Datum: the pivot's axis at mid-height, lever shut; x right, y back; mm.
- Handle of a hot-swap drive tray. It drives the tray in and out against 50 N over the last 4 mm, with at most 20 N from the hand, then serves to pull it out (50 N).
- Turns 42° clockwise from above, on a 3 mm pin, in a recess 17 high.
- Bay's left wall, tray home: inner face x -11.6, front edge y -4.0, slot y 0.1 to 7.5, 17 high, 4 free beyond. Released, the lever must rest on the front edge 15 to 20° open; at 42° it must be out of the slot.
- Shut stop: x 50.8, y -0.55.
- Catch, 11 high, enters from the right: tip x 61.9, y -10.8 to -10.2, rear face sloped 15°. It yields 1.8 sideways when pushed.
- Neighbour at the right: x 68.5.
- Spring on the pin: coil 5.6 across, 9.5 high, leg 10 long.
- 0.7 l/s of air passes through. UL 94 V-0. 200,000 a year.

The hand force sets the proportions. A toe whose tip lies 15 mm from the pin, 3.4 mm past the wall's inner face, and a pad centred 63 mm from the pin need 50 x 15 / 63 = 12 N. Beside the toe, a separate heel meets the bay's front edge at about 17 degrees and pries the tray out as the lever opens on.

Five vents, 12 mm high, open about 400 mm² for air. They leave two rails 2 mm thick and 8.6 mm deep, which see 50 x 42 / 49 = 43 MPa under the pull. I choose PBT-GF30 V0, which carries that with a good margin.

The pad is hollow from the right, 13 mm high, so the catch can enter. The hook inside it overlaps the catch by 1.2 mm, with the same 15 degree slope, and has a ramp at its rear that pushes the catch aside on closing.

It is injection moulded with the vents along the draw. Slides form the bore, the hollow pad and the fork between toe and heel. The spring sits in a hollow at the back.

CAD program (FreeCAD, mm):

```python
"""Lever."""

import math

import FreeCAD as App
import Part
from FreeCAD import Vector

WIDTH, HEIGHT = 106.2, 27
WALL, DRAFT, CORNER_R = 2, 0.6, 0.6  # of the mouldings
RUN_PLAY = 0.2
PIVOT = (-41.5, 6.5)
PIVOT_D = 3
FACE_Y = -6.3
BACK_Y = 17.5
WIRE_D = 0.8
WIND_R = 2.4
CRADLE_T = 1.5
LEVER_H, LEVER_Y, LEVER_BACK = 16, -3.1, 5.5
LEVER_FRONT = [(-52.4, -2.3), (-33.3, -7), (-32, -6.6), (-29, LEVER_Y), (13.5, LEVER_Y), (16, -4.5), (17.8, -7), (26, -7)]
LEVER_REAR = [(26.3, -3.3), (21.6, -3.3), (21.4, -0.9), (20.9, -0.4), (16.2, -0.4), (13.8, LEVER_BACK)]
TOE = [(-21, LEVER_BACK), (-38, 9.4), (-41.5, 10.8), (-47, 10.8), (-56.2, 9), (-56.5, 6.7), (-49, 6.5)]  # gusset, hub and toe
HEEL = [(-48.7, 1), (-52.6, -1.2)]
GRILLE_X, GRILLE_PITCH, GRILLE_W, GRILLE_H, LAST_VENT_W = -30.6, 10.3, 7.8, LEVER_H - 2 * WALL, 4.2
GRILLE = [(GRILLE_X + i * GRILLE_PITCH + w / 2, w) for i, w in enumerate([GRILLE_W] * 4 + [LAST_VENT_W])]  # x, width
DISH_X, DISH_W = -41, 12
HOOD = [(27, -5.9), (18.8, -5.8), (18.8, -4), (21.6, -3.25), (21.6, -2.6), (19.6, -0.2), (27, -0.2)]  # hook and closing ramp at its rear
HOOD_H = 13
LEVER_CORING = [(-45.5, -33.3, LEVER_Y + WALL, 10), (PIVOT[0], -29.5, PIVOT[1] - WIND_R - WIRE_D / 2, 10), (12, 16.5, 0.8, GRILLE_H - 0.3)]


def inset(length, draft=DRAFT):
    """How far a drafted wall leans in over this length."""
    return length * math.tan(math.radians(draft))


def rounded(x, y, width, height, radius):
    """An upright rectangle with rounded corners at y, centred on x."""
    arcs = []
    for i, (sx, sz) in enumerate([(1, 1), (-1, 1), (-1, -1), (1, -1)]):
        centre = Vector(x + sx * (width / 2 - radius), y, sz * (height / 2 - radius))
        angles = [math.radians(90 * i + a) for a in (0, 45, 90)]
        arcs.append([centre + Vector(radius * math.cos(a), 0, radius * math.sin(a)) for a in angles])
    edges = []
    for arc, following in zip(arcs, arcs[1:] + arcs[:1]):
        edges.append(Part.Arc(*arc).toShape())
        edges.append(Part.LineSegment(arc[2], following[0]).toShape())
    return Part.Wire(edges)


def moulded(x, y0, y1, width, height, draft):
    """A rounded prism from y0 to y1 that narrows by the draft, or widens if it is negative."""
    d = inset(abs(y1 - y0), draft)
    return Part.makeLoft(
        [
            rounded(x, y0, width, height, CORNER_R),
            rounded(x, y1, width - 2 * d, height - 2 * d, CORNER_R - d),
        ],
        True,
        True,
    )


def prism(points, direction):
    """A prism on the polygon through these points."""
    return Part.Face(Part.makePolygon(points + points[:1])).extrude(direction)


def outline(points):
    """A prism of the full height through these corners."""
    return prism([Vector(x, y, -HEIGHT / 2) for x, y in points], Vector(0, 0, HEIGHT))


def corners(body, points):
    """The body's upright edges that stand at these points."""
    return [min(body.Edges, key=lambda e: e.CenterOfMass.distanceToPoint(Vector(x, y, 0))) for x, y in points]


def lever_vents():
    """The prisms that open the lever's five vents and the room for its spring, from behind."""
    vents = [moulded(x, TOE[1][1], FACE_Y, w, GRILLE_H, DRAFT) for x, w in GRILLE]
    for x0, x1, y, height in LEVER_CORING:
        vents.append(moulded((x0 + x1) / 2, y, BACK_Y, x1 - x0, height, -DRAFT))
    vents = vents[0].multiFuse(vents[1:])
    # a rib cradles the coil in line with the pin
    x0, _, y, _ = LEVER_CORING[0]
    x0, x1 = x0 - 1, PIVOT[0] + WIND_R + WIRE_D + 1
    d = inset(PIVOT[1] - y)
    z = CRADLE_T / 2
    rib = Part.makeWedge(x0, y, -z, -z + d, x0 + d, x1, PIVOT[1], z, z - d, x1 - d)
    coil = Part.makeCylinder(WIND_R + WIRE_D / 2 + RUN_PLAY, 2 * CRADLE_T, Vector(*PIVOT, -CRADLE_T))
    return vents.cut(rib).fuse(coil)


def lever_hood():
    """The hollow under the lever's end pad, which the catch enters from the right."""
    x, y, z, depth = HOOD[0][0], 2 * FACE_Y, HOOD_H / 2, 10
    d = inset(depth)
    hollow = prism(
        [Vector(x, y, -z), Vector(x, y, z), Vector(x - depth, y, z - d), Vector(x - depth, y, d - z)],
        Vector(0, -y, 0),
    )
    return hollow.common(outline(HOOD))


lever = outline(LEVER_FRONT + LEVER_REAR + TOE + HEEL)
lever = lever.makeFillet(3, corners(lever, TOE[1:3] + LEVER_FRONT[3:4]))
lever = lever.makeFillet(CORNER_R, corners(lever, LEVER_FRONT[-2:] + TOE[4::2]))

half = LEVER_H / 2
end = half - inset(LEVER_H)
drafted = prism(
    [
        Vector(-WIDTH, LEVER_BACK - LEVER_H, end),
        Vector(-WIDTH, LEVER_BACK, half),
        Vector(-WIDTH, LEVER_BACK + LEVER_H, end),
        Vector(-WIDTH, LEVER_BACK + LEVER_H, -end),
        Vector(-WIDTH, LEVER_BACK, -half),
        Vector(-WIDTH, LEVER_BACK - LEVER_H, -end),
    ],
    Vector(2 * WIDTH, 0, 0),
)
dish = moulded(DISH_X, LEVER_Y, LEVER_Y - 5, DISH_W, GRILLE_H - 0.2, -DRAFT)  # beside the hinge
pin_hole = Part.makeCylinder((PIVOT_D + RUN_PLAY) / 2, HEIGHT, Vector(*PIVOT, -HEIGHT / 2))

lever = lever.common(drafted).cut(dish).cut(lever_vents()).cut(lever_hood()).cut(pin_hole).removeSplitter()

result = lever.translated(Vector(-PIVOT[0], -PIVOT[1], 0))
Part.show(result)
```
